This is the lower of two plates that clamp the six arms of a spraying drone. 300 a year.

Datum: centre of the plate, x right, y to the nose.
- Arms at 0, 60 ... 300 degrees, each 64 mm wide; M4 screws 94 and 128 mm out, 21 mm either side of the arm line. Upper plate 44 mm above.
- Each arm lifts 150 N, 815 mm out.
- Four leg sockets below (51 N m each in a hard landing), M4 screws at (±88, ±58), (±109, ±40) and (±109, ±76).
- M3 screws at (±10, ±133.9), (±34, ±44) and (0, ±12).
- Grommets for 12 to 12.2 mm holes at (±9, −44) and 84 mm out at 150 and 210 degrees.
- A mast with a 10 mm stud and 20 mm flange, 173 mm out at 156 degrees.
- A twelve-sided canopy, 283 mm across flats with a flat over each arm, stands on it.
- People lift the drone by its rim. Pesticide and mud.

The two plates work as a pair. At the outer screws an arm's moment is 150 N × 687 mm = 103 N m. Over the 47 mm between the plates' middles that makes 2.2 kN in each, or about 13 MPa across a 64 mm strip of 3 mm sheet less its two holes. So 3 mm of 6061-T6 is ample in its own plane. The leg sockets bend it locally, and that is the better reason not to go thinner.

Everything is a flat outline with round holes, so it is laser-cut with no tool. The outline is a twelve-sided figure 284 mm across flats, just outside the canopy's rim. One ear, 24 mm wide, reaches out to the mast, and the corners are rounded to 4 mm.

M4 holes are 4.5 mm and M3 holes 3.4 mm, which lets 46 screws find their threads. The grommet holes are 12.1 mm. Because hands lift here, the rim has a 0.4 mm chamfer on both faces.

The part in CadQuery (millimetres):

```python
"""Bottom plate."""

import math
import cadquery as cq

ARM_ANGLES = [0, 60, 120, 180, 240, 300]
CLEAR = {3: 3.4, 4: 4.5}  # clearance holes
PLATE_T = 3
PLATE_EDGE = 0.4  # chamfer on the bottom plate's rim, where hands lift the aircraft
BOTTOM_A = 142
ROOT_BOLTS = [(x, y) for x in (94, 128) for y in (-21, 21)]
CABLE_HOLE_R, CABLE_HOLE_ANGLES, CABLE_HOLE_D = 84, (150, 210), 12.1  # the grommets ask for 12 to 12.2
LEAD_Y = -44
LEAD_X = 9
BOARD_SCREWS = [(x, y) for x in (-34, 34) for y in (-44, 44)]
RAIL_W = 10
RAIL_FOOT_X = 10
CANOPY_A = 141.5
CANOPY_T = 2
CANOPY_DRAFT = 3
MAST_R = 173
MAST_ANGLE = 156
MAST_FOOT = dict(flange=20, stud=10)
LEG_X = 107
LEG_Y = 58
LEG_SCREWS = [(-19, 0), (2, -18), (2, 18)]
MANIFOLD_SCREW_Y = 12


def polar(r, angle):
    return (r * math.cos(math.radians(angle)), r * math.sin(math.radians(angle)))


def on_arms(points):
    return [polar(math.hypot(x, y), a + math.degrees(math.atan2(y, x))) for a in ARM_ANGLES for x, y in points]


LEG_CORNERS = [(side, y) for y in (-LEG_Y, LEG_Y) for side in (1, -1)]  # tail right, tail left, nose right, nose left
LEG_PLATE_HOLES = [(side * (LEG_X + x), y + dy) for side, y in LEG_CORNERS for x, dy in LEG_SCREWS]
RAIL_OUT = round(CANOPY_A - CANOPY_T - RAIL_W * math.tan(math.radians(CANOPY_DRAFT)), 1) - 0.1
RAIL_FEET = [(x, side * (RAIL_OUT - RAIL_W / 2)) for side in (-1, 1) for x in (-RAIL_FOOT_X, RAIL_FOOT_X)]
CABLE_HOLES = [polar(CABLE_HOLE_R, a) for a in CABLE_HOLE_ANGLES]
LEAD_HOLES = [(side * LEAD_X, LEAD_Y) for side in (-1, 1)]
MANIFOLD_SCREWS = [(0, -MANIFOLD_SCREW_Y), (0, MANIFOLD_SCREW_Y)]

# ear for the antenna
ear = (
    cq.Workplane("XY")
    .center(*polar(MAST_R - 20, MAST_ANGLE))
    .slot2D(40 + MAST_FOOT["flange"] + 4, MAST_FOOT["flange"] + 4, MAST_ANGLE)
    .extrude(PLATE_T)
)

plate = (
    cq.Workplane("XY")
    .polygon(12, 2 * BOTTOM_A / math.cos(math.radians(15)))
    .extrude(PLATE_T)
    .rotate((0, 0, 0), (0, 0, 1), 15)
    .union(ear)
    .edges("|Z")
    .filter(lambda e: math.hypot(e.Center().x, e.Center().y) < BOTTOM_A + 8)
    .fillet(4)
    .faces("<Z or >Z")
    .edges()
    .chamfer(PLATE_EDGE)
)

for places, d in (
    (on_arms(ROOT_BOLTS) + LEG_PLATE_HOLES, CLEAR[4]),
    (RAIL_FEET + BOARD_SCREWS + MANIFOLD_SCREWS, CLEAR[3]),
    (CABLE_HOLES + LEAD_HOLES, CABLE_HOLE_D),
    ([polar(MAST_R, MAST_ANGLE)], MAST_FOOT["stud"] + 0.3),
):
    plate = plate.faces(">Z").workplane(origin=(0, 0, 0)).pushPoints(places).hole(d)

result = plate
```
